This housing closes a micro servo's gear train, guides its output and carries the mounting. Datum: middle of the lower rim, 12 x 23 mm, z up.
- It sits on a plate at z 1.2 with a 23.5 x 12.5 cut-out, held by two 2 mm screws 28 apart along y.
- The part below has a lip 0.7 high and 0.4 thick, 0.5 inside the outline, ending 3.1 from the corners. Four 1 mm screws at (±4.8, ±10.3) reach z 3.7.
- Output, y -5.5: wheels 9.7 across to z 1.8 and 9.3 across to z 7.7, collar 5.8 to z 8.7, journal 4.8 to z 9.9. A lug 2 wide and 4.55 long, z 7.7 to 8.7, points to -y at neutral; stop it at ±95 degrees.
- Idler, y 0.3: wheels up to 9.6 across below z 3.8, pinion 3.9 to z 7.7. Its 1 mm pin ends at z 9.1 and presses sideways with 39 N.
- A pushrod pulls 21 N, 11.6 mm above the plate.

The gears are tall only round the output and idler axes. The roof therefore stays flat at 5.8 mm, and a turret with a smaller lobe rises to 9.8 mm. Injection-moulded PA6-GF30 holds the screw threads and stays stiff in 0.9 mm walls.

The journal runs in a 4.87 mm bore. The idler pin enters a blind socket, with 0.25 mm left above it so that it cannot hold the seam open. A web ties the socket to the +y wall, against the force that spreads the last mesh apart. Two shoulders under the turret's roof stop the lug.

The tabs are 10.8 mm wide and 1.5 mm thick. A sideways pull of 21 N puts 21 x 11.6 / 5.4 = 45 N on the two screws. It twists each tab at its root by 21 x 11.6 / 2 = 122 N mm, which is 3 x 122 / (10.8 x 1.5²) = 15 MPa in shear.

Blind 0.85 mm pilots in the corner bosses let the screws form their own threads.

The part in CadQuery (millimetres):

```python
"""Top case. Origin: the middle of the rim that sits on the middle case."""

import math
import cadquery as cq

CASE_W, CASE_L, CASE_H = 12, 23, 25
COVER_H, MIDDLE_H = 4.9, 10.3
SEAM_Z = COVER_H + MIDDLE_H
DECK_SINK = 0.6
CORNER_R = 0.6
EDGE_R = 0.3
WALL = 0.9
DRAFT, INSIDE_R, BOSS_BLEND_R = 0.5, 0.25, 0.5
LEAD_IN, SMALL_LEAD_IN = 0.3, 0.15  # the lead-ins of the screw pilots are LEAD_IN long and SMALL_LEAD_IN wide; those of the pin's socket and the output's bearing are SMALL_LEAD_IN both ways
LIP_H = 0.7
STEP_T = 0.45
LIP_END, REBATE_PLAY = 3.1, 0.1  # the lips stop short of the corners
ROOF_H, TURRET_H = 5.8, CASE_H - SEAM_Z
TURRET_R, LOBE_R = 5.9, 3.2
TAB_Z, TAB_T, TAB_W, TAB_SPAN, TAB_R, TAB_EDGE_R = 1.2, 1.5, 10.8, 32, 0.8, 0.25
MOUNT_D, MOUNT_PITCH = 2, 28  # 9 g servo mount: two 2 mm screws beside a cut-out of 23.5 x 12.5
SCREW_X, SCREW_Y = 4.8, 10.3
SCREW_PILOT_D = 0.85
SCREW_PILOT_DEPTH = 4.9
SCREW_BOSS_R = 1.25
CENTRES = 5.8
FACES = [0.7, 1.2, 1.7, 3.6]
DECK_GAP, GEAR_GAP, END_PLAY = 0.2, 0.3, 0.15  # the wheels stay apart when a stack floats up by its end play
WHEEL_Z = [DECK_GAP + GEAR_GAP * k + sum(FACES[:k]) for k in range(4)]  # undersides above the deck
TRAIN_H = WHEEL_Z[3] + FACES[3]
OUTPUT_Y = -5.5
IDLER_Y = OUTPUT_Y + CENTRES
SEAT_PLAY = 0.01
PIN_D, PIN_L, PIN_DEPTH, PIN_END_PLAY = 1, 13, 3.3, 0.25  # the idler pin is shut in between two blind sockets, and never holds the seam open
PIN_BOSS_R, PIN_WEB_W = 1.1, 1.2
JOURNAL_D = 4.8
JOURNAL_PLAY = 0.07
STOP_ANGLE = 95
LUG_W = 2
STOP_W = 1.6
STOP_R = 2.9
SCREWS = [(sx * SCREW_X, sy * SCREW_Y) for sy in (-1, 1) for sx in (-1, 1)]


def level(z, y=0):
    return cq.Workplane("XY", origin=(0, y, z))


def room(rim, depth):
    """The inside of the case from its rim upward, with a screw boss blended into each corner."""
    outline = (
        cq.Sketch()
        .rect(CASE_W - 2 * WALL, CASE_L - 2 * WALL)
        .push(SCREWS)
        .circle(SCREW_BOSS_R, mode="s")
        .reset()
        .clean()
        .vertices()
        .fillet(BOSS_BLEND_R)
    )
    return level(rim).placeSketch(outline).extrude(depth, taper=DRAFT).faces(">Z").edges().fillet(INSIDE_R)


def turret(bottom, top, inset=0.0, edge_r=EDGE_R):
    """The turret over the output gear and the lobe over the idler pin."""
    height = top - bottom
    narrowing = height * math.tan(math.radians(DRAFT))

    def drum(y, radius, turn):
        cone = cq.Solid.makeCone(radius - inset, radius - inset - narrowing, height)
        return cq.Workplane(obj=cone).rotate((0, 0, 0), (0, 0, 1), turn).translate((0, y, bottom))

    drums = drum(OUTPUT_Y, TURRET_R, 90).union(drum(IDLER_Y, LOBE_R, -90))
    return drums.faces(">Z").edges().fillet(edge_r)


def lip(inset, thickness, height, end=LIP_END):
    """Four straight lengths of lip on z = 0, their outer faces inset from the case's outline."""
    return (
        level(0)
        .rect(CASE_W - 2 * inset, CASE_L - 2 * inset)
        .rect(CASE_W - 2 * (inset + thickness), CASE_L - 2 * (inset + thickness))
        .extrude(height)
        .cut(level(0).rarray(CASE_W, CASE_L, 2, 2).rect(2 * end, 2 * end).extrude(height))
    )


def rebate():
    """The room for the middle case's lip, on z = 0."""
    return lip(STEP_T, WALL, LIP_H + REBATE_PLAY, LIP_END - REBATE_PLAY)


def lead_in(d, y, z):
    """The lead-in of a socket or bearing that opens downward."""
    return cq.Workplane(
        obj=cq.Solid.makeCone(d / 2 + SMALL_LEAD_IN, d / 2 - SMALL_LEAD_IN, 2 * SMALL_LEAD_IN, cq.Vector(0, y, z))
    )


ceiling, train = TURRET_H - WALL, TRAIN_H - DECK_SINK
case = (
    level(0)
    .sketch()
    .rect(CASE_W, CASE_L)
    .vertices()
    .fillet(CORNER_R)
    .finalize()
    .extrude(ROOF_H, taper=DRAFT)
    .faces(">Z")
    .edges()
    .fillet(EDGE_R)
    .union(turret(ROOF_H - WALL / 2, TURRET_H))
)
tabs = (
    level(TAB_Z)
    .sketch()
    .rect(TAB_W, TAB_SPAN)
    .vertices()
    .fillet(TAB_R)
    .finalize()
    .extrude(TAB_T, taper=2 * DRAFT)
    .faces(">Z")
    .edges()
    .fillet(TAB_EDGE_R)
    .faces(">Z")
    .workplane(origin=(0, 0, 0))
    .rarray(1, MOUNT_PITCH, 1, 2)
    .hole(MOUNT_D)
)
case = case.union(tabs)

# gear room
case = (
    case.cut(room(0, ROOF_H - WALL))
    .cut(turret(ROOF_H - 2 * WALL, ceiling, WALL, INSIDE_R))
    .cut(rebate())
)

# the two stops that the output gear's lug meets
stop_z = train + GEAR_GAP
stop_h = ceiling - stop_z
for side in (-1, 1):
    stop = (
        cq.Workplane("XY")
        .box(STOP_W, TURRET_R, stop_h, centered=(True, False, False))
        .translate((side * (LUG_W + STOP_W) / 2, -STOP_R - TURRET_R, 0))
        .rotate((0, 0, 0), (0, 0, 1), side * STOP_ANGLE)
        .translate((0, OUTPUT_Y, stop_z))
        .intersect(level(stop_z, OUTPUT_Y).circle(TURRET_R - WALL / 2).extrude(stop_h))
    )
    case = case.union(stop)

# socket of the idler pin, webbed to the wall that the last mesh pushes it toward
socket_z = train + END_PLAY
socket_h = ceiling - socket_z
boss = (
    level(socket_z, IDLER_Y)
    .circle(PIN_BOSS_R)
    .extrude(socket_h)
    .union(level(socket_z, IDLER_Y).box(PIN_WEB_W, LOBE_R - WALL / 2, socket_h, centered=(True, False, False)))
)
socket = (
    level(socket_z, IDLER_Y)
    .circle((PIN_D + SEAT_PLAY) / 2)
    .extrude(PIN_L - PIN_DEPTH + PIN_END_PLAY - TRAIN_H - END_PLAY)
)
case = case.union(boss).cut(socket).cut(lead_in(PIN_D, IDLER_Y, socket_z))

# plain bearing of the output
bearing = level(ceiling, OUTPUT_Y).circle((JOURNAL_D + JOURNAL_PLAY) / 2).extrude(WALL)
case = case.cut(bearing).cut(lead_in(JOURNAL_D, OUTPUT_Y, ceiling))

# screw pilots
mouth = cq.Solid.makeCone(SCREW_PILOT_D / 2 + SMALL_LEAD_IN, SCREW_PILOT_D / 2 - SMALL_LEAD_IN / 2, 1.5 * LEAD_IN)
case = case.cut(level(0).pushPoints(SCREWS).circle(SCREW_PILOT_D / 2).extrude(SCREW_PILOT_DEPTH))
case = case.cut(level(0).pushPoints(SCREWS).eachpoint(lambda loc: mouth.moved(loc)))

result = case
```
